- Keeps a turntable roller's axle pin in its open-topped groove in a plywood plate.
- Datum: plate's top face, roller centre.
- Pin: 8 mm thick, 40 mm long, its top flush with the plate. The roller presses it down; only jolts and handling lift it.
- Roller: 22 mm across, standing 7 mm above the plate. With its spacers it is 13.4 mm wide along the pin.
- Roller pocket in the plate: 13.8 × 28 mm.
- Two 3 mm pilot holes for 4.2 mm wood screws, 23 mm either side of the pin; screw heads 3.5 mm high.
- A moving steel track passes 7 mm above the plate, over the screws too.
- Dew, no maintenance.
- Six a year.

Height decides this piece. Of the 7 mm under the track, the screw heads take 3.5. A 2 mm sheet leaves 1.5 mm of air; a 4 mm sheet would put the heads into the track. The load is only that of jolts, so 2 mm is ample.

Stainless 304 needs no coating in the dew, and a flat laser-cut blank needs only tumbling to take off its edges.

The plate measures 44 mm along the pin, so it reaches 2 mm past both of its ends, and 64 mm across. Its window repeats the pocket, 13.8 × 28 mm, and lets roller and spacers through. The 4.5 mm screw holes sit midway between window and outer edge, with 6.75 mm of metal on each side.

The part in FreeCAD (millimetres):

```python
"""Roller keeper."""

import FreeCAD as App
import Part
from FreeCAD import Vector

SIDES = (-1, 1)
CLEAR = {3: 3.4, 4: 4.5, 5: 5.5, 6: 6.6, 8: 9, 12: 12.5}
POCKET_L = 28
POCKET_W = 13.8
POCKET_CORNER = 3.2
KEEPER_L, KEEPER_W, KEEPER_T, KEEPER_SCREW = 64, 44, 2, 23


def rounded(width, height, radius, thickness):
    """Plate centred on the origin, with its upright edges rounded."""
    plate = Part.makeBox(width, height, thickness, Vector(-width / 2, -height / 2, 0))
    upright = [e for e in plate.Edges if e.BoundBox.ZLength > thickness / 2]
    return plate.makeFillet(radius, upright)


def holes(points, d, depth):
    """Through holes along z."""
    return [Part.makeCylinder(d / 2, depth + 2, Vector(x, y, -1)) for x, y in points]


keeper = rounded(KEEPER_W, KEEPER_L, 5, KEEPER_T)
keeper = keeper.cut(rounded(POCKET_W, POCKET_L, POCKET_CORNER, KEEPER_T))
for hole in holes([(0, s * KEEPER_SCREW) for s in SIDES], CLEAR[4], KEEPER_T):
    keeper = keeper.cut(hole)

result = keeper
Part.show(result)
```
